One wall of a robot's control box, one a year. It carries 1.1 kg of electrical units and, when the robot hangs, up to 320 N from lid to floor.

Positions are x/z: x forward from the middle axle, z up from the ground. The inner face is 153 mm from the centreline; pulleys turn from 171 mm.
- Box: x −330 to 305. Floor top z 105.1, lid underside 357.3.
- Gearbox passes through, x −210 to −66, up to z 220; leads above it need 12 mm. The wall is lowered over it.
- Lid screws, 4 × 35, come down 159 mm from the centreline at x −295, −110, 75, 270.
- End panel's centre plane x 299; screws z 127.1, 334.3.
- Floor brackets, 4.2 screws: x −299, −261, 1, 39, z 129.1.
- Units, 3.5 × 16 screws through 7 mm flanges: −43/157, 63/157, −43/333, 63/333, −280/300, −120/300, −304/195, −240/195.

Three electrical units screw onto one flat wall, so plywood suits it: every screw bites directly, with no nuts or tapped inserts. A router cuts the outline, and a drill makes the holes in the edges.

I take 12 mm. That puts the lid's screws, 6 mm from the inner face, in the middle of the edge, and ends the wall at 165 mm, 6 mm short of the pulleys. The four lid screws share 320 N, 80 N each, in pilot holes 25 mm deep.

The gearbox opening runs down to the bottom edge, so the wall can be lowered over a gearbox already in place. It spans x −225 to −62 and reaches z 236, which leaves 16 mm above the gearbox for the leads. Its upper corners have a 4 mm radius for the router.

The units' pilot holes stop 9 mm deep, so the outer face stays whole. The end panel's screws are countersunk from outside.

The part in FreeCAD (millimetres):

```python
"""Right box side, drawn from inside the box: x runs rearward from the middle axle (the brief's x with its sign changed),
y is the height above the ground (the brief's z), and the inner face lies on z = 0, the outer on z = -12."""

import FreeCAD as App
import Part
from FreeCAD import Vector

INCH = 25.4
Y = Vector(0, 1, 0)
Z = Vector(0, 0, 1)
WOOD_HOLE, WOOD_PILOT, WOOD_SINK = 4.2, 2.8, 8
PAN_PILOT = 3
UNIT_PILOT = 2.5
PITCH = INCH
CHANNEL_H = 31.75
WHEEL_D = 6 * INCH
DROP = 2  # the middle axle lies lower, so that the robot turns easily
RAIL_Z = WHEEL_D / 2 + DROP / 2
RAIL_TOP = RAIL_Z + CHANNEL_H / 2
PLY = 12
BOX_REAR = -330
BOX_FRONT = 305
OUTRIGGER_Z = RAIL_TOP + 11.5 * PITCH
BOX_TOP, FLOOR_TOP = OUTRIGGER_Z - CHANNEL_H / 2, RAIL_TOP + PLY
OPENING_REAR = -225
OPENING_FRONT = -62
OPENING_TOP = 236
ROUTER_R = 4  # round corners in the openings
TOP_SCREW_X = [-295, -110, 75, 270]
END_SCREW_Z = [FLOOR_TOP + 22, BOX_TOP - 35]
BRACKET_HOLE = 24
BRACKET_SPAN = 38
BRACKET_X = (-280, 20)
POWER_BOARD_AT = (10, 245)
POWER_BOARD_HOLES = [(u, v) for u in (-53, 53) for v in (-88, 88)]
RADIO_AT, RADIO_HOLES = (-200, 300), [(-80, 0), (80, 0)]
CONVERTER_AT, CONVERTER_HOLES = (-272, 195), [(-32, 0), (32, 0)]


def around(centre, spots):
    return [(centre[0] + u, centre[1] + v) for u, v in spots]


def bracket_screws(*middles):
    """Where corner brackets are screwed to a wall: along it, and up."""
    return [(middle + k * BRACKET_SPAN / 2, FLOOR_TOP + BRACKET_HOLE) for middle in middles for k in (-1, 1)]


WALL_UNIT_SCREWS = around(POWER_BOARD_AT, POWER_BOARD_HOLES) + around(RADIO_AT, RADIO_HOLES) + around(CONVERTER_AT, CONVERTER_HOLES)


def holes(d, depth, mouths, out=Z):
    """Holes from the points of a face that looks toward out."""
    return [Part.makeCylinder(d / 2, depth, mouth, -out) for mouth in mouths]


def sunk_holes(d, depth, sink, mouths, out=Z):
    sinks = [Part.makeCone(sink / 2, 0, sink / 2, mouth, -out) for mouth in mouths]
    return holes(d, depth, mouths, out) + sinks


side = -1


def inside(spots, z=0):
    return [Vector(side * x, height, z) for x, height in spots]


top = BOX_TOP - PLY
piece = Part.makeBox(BOX_FRONT - BOX_REAR, top - FLOOR_TOP, PLY, Vector(side * BOX_FRONT, FLOOR_TOP, -PLY))

notch = Part.makeBox(
    OPENING_FRONT - OPENING_REAR, OPENING_TOP - FLOOR_TOP, PLY, Vector(side * OPENING_FRONT, FLOOR_TOP, -PLY)
)
notch_corners = [
    e for e in notch.Edges
    if e.BoundBox.ZLength > PLY / 2 and abs(e.CenterOfMass.y - OPENING_TOP) < 0.01
]
notch = notch.makeFillet(ROUTER_R, notch_corners)
piece = piece.cut(notch)

piece = piece.cut(holes(PAN_PILOT, 10.5, inside(bracket_screws(*BRACKET_X))))
piece = piece.cut(holes(UNIT_PILOT, 9, inside(WALL_UNIT_SCREWS)))
piece = piece.cut(sunk_holes(WOOD_HOLE, PLY, WOOD_SINK, inside([(BOX_FRONT - PLY / 2, z) for z in END_SCREW_Z], -PLY), -Z))
piece = piece.cut(holes(WOOD_PILOT, 25, inside([(x, top) for x in TOP_SCREW_X], -PLY / 2), Y))

result = piece
Part.show(result)
```
